An operator's half turn swings an earthing switch by 90°. Springs throw the switch past its dead centre, and it must then run ahead of the handle. Design the driven bevel wheel.

The datum is the point where the two shafts cross at right angles; distances run along the switch shaft.

- The pinion has 12 teeth, module 4, 20°, with stub teeth 16 mm wide. The ratio is 2:1.
- The switch shaft is 29.94 mm in diameter. A circlip ends at 18.7 mm, a bush begins at 56 mm.
- A 12 × 60 mm pin crosses the shaft at 48 mm. It must have 25° of free swing each way.
- A fixed stop lies from 47 to 57 mm, between diameters of 64 and 92 mm, and covers 140°. Its end faces lie 6 mm outside the radii. It must end the wheel's 90° travel.

The torque reaches 130 N m. Operation is rare, by hand, in dry grease. 600 a year.

The wheel has to turn loosely on the shaft and drive only through the pin, so it is a gear and a claw coupling in one piece.

It has 24 teeth. At their mean radius of 41 mm, 130 N m make 3.2 kN, so I use 42CrMo4, hardened. Cutting bevel teeth and claws separately would take several set-ups; investment casting brings both, and only the bore is ground, to 30 mm.

Two jaws stand on the back. Each spans 130°, which leaves the pin its 25° either way. Their flanks are set back by the pin's radius, so they meet it along a line and the stop face to face. One jaw is 60 mm across and passes inside the stop; the other is 88 mm and strikes it. Since 130° + 140° + 90° = 360°, the same jaw ends the travel at both ends.

The floor between the jaws is at 41 mm, 1 mm clear of the pin. At its bore the wheel runs from 19.1 to 55.8 mm, with 0.6 mm of end play between circlip and bush.

CAD program (build123d, mm):

```python
"""Bevel wheel. Loose on the switch shaft. Its two jaws push the drive pin to the toggles' dead centre; from there the springs throw the blades
ahead of the handle, either way. The larger jaw also meets the wheel stop."""

from math import atan, cos, degrees, dist, pi, radians, sin, sqrt
from build123d import *

SWITCH_SHAFT_D = 30
BEVEL_MODULE, BEVEL_TEETH, BEVEL_FACE, BEVEL_STUB, BEVEL_PLAY = 4, (12, 24), 16, (0.8, 1), 0.35  # cast stub teeth: head and foot in modules
LOST_MOTION, DRIVE_PIN, WHEEL_JAWS, WHEEL_JAW_Z = 25, (12, 60), (60, 88), (41, 55.8)  # free swing each way; the jaws' diameters, floor and ends


def polar(radius, angle, centre=(0, 0)):
    return (centre[0] + radius * cos(radians(angle)), centre[1] + radius * sin(radians(angle)))


def both(size):
    return (-size, size)


CUT = Mode.SUBTRACT
WAYS = {"+x": (1, 0, 0), "-x": (-1, 0, 0), "+y": (0, 1, 0), "-y": (0, -1, 0), "+z": (0, 0, 1), "-z": (0, 0, -1)}


def across(axis, at):
    """The sketch plane square to an axis. Its two coordinates are the other axes, in the order x, y, z."""
    return {"x": Plane.YZ.offset(at), "y": Plane.XZ.offset(-at), "z": Plane.XY.offset(at)}[axis]


def outline(*corners):
    """A face through corners (u, v), or (u, v, radius) where they are rounded."""
    with BuildSketch() as face:
        with BuildLine():
            Polyline(*[corner[:2] for corner in corners], close=True)
        make_face()
        for u, v, radius in (corner for corner in corners if len(corner) == 3 and corner[2]):
            fillet(face.vertices().sort_by_distance((u, v, 0))[0], radius)
    return face.sketch


def discs(diameter, *centres):
    with BuildSketch() as face:
        with Locations(*(centres or [(0, 0)])):
            Circle(diameter / 2)
    return face.sketch


def tooth(module, teeth, backlash, head=1):
    """One 20 degree involute tooth along +u, its pitch point at the origin and its foot sunk into the rim. head: in modules."""
    pitch = module * teeth / 2
    base, tip, foot = pitch * cos(radians(20)), pitch + head * module, pitch - 1.5 * module
    start = max(base, pitch - 1.1 * module)

    def involute(r):
        return sqrt(max((r / base) ** 2 - 1, 0)) - atan(sqrt(max((r / base) ** 2 - 1, 0)))

    def flank(r, side):
        half = (pi * module / 2 - backlash) / (2 * pitch) + involute(pitch) - involute(max(r, start))
        return polar(r, side * degrees(half), (-pitch, 0))

    with BuildSketch() as face:
        with BuildLine():
            for side in both(1):
                ThreePointArc(flank(start, side), flank(pitch, side), flank(tip, side))
            Line(flank(tip, -1), flank(tip, 1))
            Polyline(flank(start, -1), flank(foot, -1), flank(foot, 1), flank(start, 1))
        make_face()
    return face.sketch


def prism(sketch, axis, start, end, mode=Mode.ADD):
    """Extrudes a sketch along an axis, from start to end."""
    extrude(across(axis, min(start, end)) * sketch, amount=abs(end - start), dir=WAYS["+" + axis], mode=mode)


def turned(*profile, mode=Mode.ADD):
    """Revolves a profile of (radius, z) about z."""
    revolve(Plane.XZ * outline(*profile), Axis.Z, mode=mode)


def bevel_point(teeth, mate, height, short=0):
    """(radius, z) at a height over the pitch cone, in modules, and so far short of the heel. The cone's apex is the origin."""
    cone = degrees(atan(teeth / mate))
    heel = BEVEL_MODULE * teeth / 2 / sin(radians(cone))
    return polar(height * BEVEL_MODULE * (1 - short / heel), -cone, polar(heel - short, 90 - cone))


def bevel_gear(teeth, mate, hub_d, hub_end, bore, phase):
    """Straight bevel gear with its hub toward +z. Its teeth end on the back cone, where the wax die parts."""
    cone, heel, (head, foot) = degrees(atan(teeth / mate)), dist((0, 0), bevel_point(teeth, mate, 0)), BEVEL_STUB
    ends = [Rot(0, cone, 0) * Pos(0, 0, reach) * tooth(BEVEL_MODULE * reach / heel, teeth / cos(radians(cone)), BEVEL_PLAY * reach / heel, head)
            for reach in (heel - BEVEL_FACE, heel + 1)]
    with BuildPart() as one:
        loft(ends, ruled=True)
    front, beyond = [bevel_point(teeth, mate, -foot, short) for short in (BEVEL_FACE + 0.5, -2)]
    rim, back = [bevel_point(teeth, mate, height) for height in (2 * head, -2 * foot)]
    with BuildPart() as gear:
        turned((0, front[1]), front, beyond, (beyond[0], hub_end), (0, hub_end))
        with PolarLocations(0, teeth, phase):
            add(one.part)
        turned((bore / 2, 0), (rim[0], 0), rim, back, (hub_d / 2, back[1]), (hub_d / 2, hub_end), (bore / 2, hub_end), mode=Mode.INTERSECT)
    return gear.part


def jaw(angle, inside, outside):
    """A sector of a ring about +u. Its flanks lie against the drive pin when that stands at this angle to either side."""
    apex = (DRIVE_PIN[0] / 2 / sin(radians(angle)), 0)
    return outline(apex, polar(outside, -angle, apex), (outside, 0), polar(outside, angle, apex)) & discs(outside) - discs(inside)


bore = SWITCH_SHAFT_D

blank = bevel_gear(*BEVEL_TEETH[::-1], WHEEL_JAWS[1], WHEEL_JAW_Z[1], bore, 180 / BEVEL_TEETH[1])
small, large = [jaw(90 - LOST_MOTION, DRIVE_PIN[0], d) for d in (WHEEL_JAWS[0], WHEEL_JAWS[1] + 2)]
with BuildPart() as wheel:
    add(blank)
    prism(discs(2 * WHEEL_JAWS[1]) - large - Rot(0, 0, 180) * small, "z", *WHEEL_JAW_Z, CUT)

result = wheel.part
```
